A mower's blade motor stands in a threaded aluminium cup that is screwed up and down by hand. Two of these pieces, alike, close round it as its fixed nut: 8,000 a year. Datum: cup axis on the tub's floor, z up; this piece lies on +y. Sizes in mm.
- Cup: 60 outside, with two opposite ridges to 65, from a thread of six starts, lead 45, right-hand, flanks 35°. In the lowest position the ridges' middles are at ±x, z 14.5. Its rim goes from z 28 to 73, where it must stop.
- Two lugs on the cup, 10 wide, stand at ±x at z 7 in the lowest position and must be stopped there.
- Tub bosses for 3.5 screws: (±16, 45), tops at z 11. The floor's recess is 71.2 across. Under it the cup's O-ring, 60 x 3, lies in a seat 65 across that is open at z 0; the nut must keep it in.
- A detent spring is screwed on at x −31.5, z 27 and 49, on a face at y 28. It reaches the cup at −x, within y ±7, z 10 to 66, and presses with 19 N.
- The unit weighs 0.9 kg. Damp, no grease.

Acetal runs dry on aluminium and takes up little water, so the thread keeps its play. Split lengthwise, the nut can be moulded without an unscrewing core. Its ridges cover only 58° to each side of the opening direction, so they draw straight off the core.

The wall is 2.5 mm, outside diameter 70.8, from the floor to z 76. The top lip, 2.7 mm thick with a 54 mm hole, stops the cup's rim at z 73. A block beside the −x side meets a lug at the lowest setting. The bottom lip, 2.7 mm thick with a 60.8 mm hole, keeps the O-ring in its seat.

Since both halves are the same moulding, each has one lug with a pilot hole and one with a clearance hole at z 71; turned by 180°, they screw to each other. Slotted ears rest on the tub's bosses. Two ribbed bosses carry the detent spring, and windows from z 7 to 67 let it reach the cup. Ears, bosses and ribs have 0.5° of draft along y.

The part in build123d (millimetres):

```python
"""Drum half. The half on +Y; two of them close round the cup. Z counts from the ground: the tub's floor, z 0 in the brief, is at 103 here."""

import math
from build123d import *

WALL = 3  # thickness of the tub's floor, and of this piece's ears and thinner lug; the draft leaves its lips 2.7
FLOOR = 100
SMALL_BOSS, SMALL_PILOT, SMALL_CLEAR = 6.2, 2.3, 3.3  # for thread-forming screws 2.9
CUP_R = 30
CUP_TOP = 131
END_LUG, END_BLOCK = 5, 110  # half the width of the cup's two lugs, and the top of the blocks that stop them at the lowest setting
LEAD, STARTS, RIDGE_Z, RIDGE_R = 45, 6, 117.5, 32.5  # one turn sets the blade from 25 to 70
DRUM_BORE = 32.9
DRUM_R = 35.4
DRUM_EAR = 114
DRUM_EARS = [(-16, 45), (16, 45)]
DRUM_LUG_X, DRUM_LUG_Z = 39.5, 174
LEAF_X = -31.5
LEAF_Y = 28
LEAF_SCREWS = (130, 152)


def tan(degrees):
    return math.tan(math.radians(degrees))


def box_plan(x0, x1, y0, y1, r=0):
    return [(x0, y0, r), (x1, y0, r), (x1, y1, r), (x0, y1, r)]


def strip(a, b, width, r=0):
    """The plan of a rib or slot from a to b."""
    u = (Vector(b) - Vector(a)).normalized() * (width / 2)
    return [(x + i * u.X - j * u.Y, y + i * u.Y + j * u.X, r) for (x, y), i, j in ((a, -1, -1), (b, 1, -1), (b, 1, 1), (a, -1, 1))]


def grown(plan, grow=0):
    """The plan, anticlockwise, grown all round."""
    if sum(a[0] * b[1] - a[1] * b[0] for a, b in zip(plan, plan[1:] + plan[:1])) < 0:
        plan = plan[::-1]
    points, corners = [Vector(p[:2]) for p in plan], []
    for k, point in enumerate(points):
        u, v = (point - points[k - 1]).normalized(), (points[(k + 1) % len(plan)] - point).normalized()
        tip = point + Vector(u.Y + v.Y, -u.X - v.X) * (grow / (1 + u.dot(v)))
        corners.append((tip.X, tip.Y, max(plan[k][2] + math.copysign(1, u.cross(v).Z) * grow, 0.4) if plan[k][2:] and plan[k][2] else 0))
    return corners


def outline(plan, grow=0, z=0):
    """The plan at height z with its corners rounded."""
    plan = grown(plan, grow)
    points, corners, edges = [Vector(x, y, z) for x, y, _ in plan], [], []
    for k, tip in enumerate(points):
        u, v, r = (tip - points[k - 1]).normalized(), (points[(k + 1) % len(plan)] - tip).normalized(), plan[k][2]
        half = math.acos(min(u.dot(v), 1)) / 2
        corners.append((tip - u * r * math.tan(half), tip + (v - u).normalized() * r * (1 / math.cos(half) - 1), tip + v * r * math.tan(half)) if r else (tip,))
    for corner, after in zip(corners, corners[1:] + corners[:1]):
        if len(corner) == 3:
            edges.append(Edge.make_three_point_arc(*corner))
        edges.append(Edge.make_line(corner[-1], after[0]))
    return Wire(edges)


def ruled(*wires):
    """A straight loft through outlines, with true planes where its sides are flat."""
    solid = Solid.make_loft(wires, ruled=True)
    faces = []
    for face in solid.faces():
        corners = [edge @ 0 for edge in face.outer_wire().order_edges()] if face.geom_type == GeomType.BSPLINE else []
        flat = len(corners) == 4 and all(abs(e.length - (e @ 1 - e @ 0).length) < 1e-7 for e in face.edges())
        flat = flat and abs((corners[1] - corners[0]).cross(corners[2] - corners[0]).normalized().dot(corners[3] - corners[0])) < 1e-7
        faces.append(Face(Wire.make_polygon(corners)) if flat else face)
    return Solid(Shell(faces)) if any(f.geom_type == GeomType.BSPLINE for f in solid.faces()) else solid


def drafted(plan, root, tip, grow=0, draft=1):
    """A solid that narrows by the draft from the height root to the height tip."""
    if not draft:
        return Solid.extrude(Face(outline(plan, grow, root)), (0, 0, tip - root))
    return ruled(outline(plan, grow, root), outline(plan, grow - abs(tip - root) * tan(draft), tip))


def peg(at, root, tip, d, draft=0.5):
    """A boss or cored hole that has the diameter d at its tip."""
    base, high = Plane((*at, root), z_dir=(0, 0, tip - root)), abs(tip - root)
    return Solid.make_cone(d / 2 + high * tan(draft), d / 2, high, base) if draft else Solid.make_cylinder(d / 2, high, base)


def pilot(at, mouth, end, d):
    """A cored hole for a thread-forming screw; it has the diameter d a little way in."""
    return peg(at, mouth, end, d + 0.1 - 2 * abs(end - mouth) * tan(0.5))


def rib(a, b, root, tip, thick=1.6):
    return drafted(strip(a, b, thick), root, tip, abs(tip - root) * tan(0.5), 0.5)


DRUM_LOW, DRUM_TOP = FLOOR + WALL, CUP_TOP + LEAD + WALL


def thread_ridge(z, start, end, root, crest):
    """One ridge of the height thread between two angles; at the angle 0 its middle is at z. Flanks of 35 degrees, each with 0.3 of clearance along Z, so 0.6 of end play."""
    def half(r):
        return LEAD / STARTS / 4 - 0.15 + math.copysign(tan(35), crest - root) * ((RIDGE_R + CUP_R + 0.4) / 2 - r)

    rib_section = Plane.XZ * outline([(root, -half(root)), (crest, -half(crest)), (crest, half(crest)), (root, half(root))])
    count = math.ceil((end - start) / 40)
    angles = [start + (end - start) * k / (4 * count) for k in range(4 * count + 1)]
    sections = [Pos(0, 0, z + LEAD * a / 360) * rib_section.rotate(Axis.Z, a) for a in angles]
    flanks = [face for k in range(count) for face in Solid.make_loft(sections[4 * k:4 * k + 5]).faces() if face.geom_type != GeomType.PLANE]
    return Solid(Shell([Face(sections[0]), *flanks, Face(sections[-1])]))


def drum_windows():
    """The detent springs reach through them."""
    return drafted(box_plan(-50, 50, -1, 7), DRUM_LOW + 7, DRUM_TOP - 9, draft=0)


low, top, pitch = DRUM_LOW, DRUM_TOP, LEAD / STARTS
out = Plane(origin=(0, 0, 0), x_dir=(1, 0, 0), z_dir=(0, 1, 0))  # all that stands along Y has draft

def slab(x0, x1, z0, z1, true_at):
    return out * drafted(box_plan(x0, x1, -z1, -z0), 0, 50, true_at * tan(0.5), 0.5)

with BuildPart() as half:
    add(peg((0, 0), low, top, 2 * DRUM_R, 0) & slab(-40, 40, low, top, 0))
    for x, y in DRUM_EARS:  # slotted ears
        add(slab(x - 6, x + 6, DRUM_EAR, DRUM_EAR + WALL, y) - drafted([(x - 1.95, y - 2, 1.9), (x + 1.95, y - 2, 1.9), (x + 2.15, y + 9, 0), (x - 2.15, y + 9, 0)], low, top, draft=0))
    add([out * shape for z in LEAF_SCREWS for shape in (peg((LEAF_X, -z), 6, LEAF_Y, SMALL_BOSS), rib((LEAF_X, -z), (-19, -z), 10, LEAF_Y, 2.2))])  # bosses for a spring, ribbed to the wall
    add(peg((0, 0), low, top, 2 * DRUM_BORE, 0) & slab(-40, 40, low + WALL, top - WALL, CUP_R), mode=Mode.SUBTRACT)
    add([peg((0, 0), low, low + 5, 2 * CUP_R + 0.8, 0), peg((0, 0), top - 5, top, 2 * CUP_R - 6, 0)], mode=Mode.SUBTRACT)
    for k in range(-1, 7):
        z = RIDGE_Z + pitch * (k + 1)  # at 90 degrees, between the cup's ridges
        start, end = max(-58, (low + 7.5 - z) * 360 / LEAD), min(58, (top - 7.5 - z) * 360 / LEAD)
        add(thread_ridge(z + (LEAD / 4 + pitch / 2) % pitch, start, end, DRUM_BORE + 0.5, CUP_R + 0.4).rotate(Axis.Z, 90))
    add(drum_windows(), mode=Mode.SUBTRACT)
    block = out * drafted(box_plan(-DRUM_R, 2 - CUP_R, 0.1 - END_BLOCK, -low - 1), END_LUG - 0.08, 22, draft=-0.5)  # end stop
    add(block & peg((0, 0), low, top, 2 * DRUM_R - 2, 0) - peg((0, 0), low, top, 2 * CUP_R + 1, 0))
    for x, long, d in ((DRUM_LUG_X, 7.5, SMALL_PILOT), (-DRUM_LUG_X, WALL, SMALL_CLEAR)):
        add(out * drafted(strip((x, -DRUM_LUG_Z), (math.copysign(DRUM_R + 1.5, x), -DRUM_LUG_Z), 6.4, 3), 0, long, draft=0.5))
        add(out * peg((x, -DRUM_LUG_Z), 0, long, d, 0), mode=Mode.SUBTRACT)
    add([out * pilot((LEAF_X, -z), LEAF_Y, LEAF_Y - 10, SMALL_PILOT) for z in LEAF_SCREWS], mode=Mode.SUBTRACT)

result = half.part
```
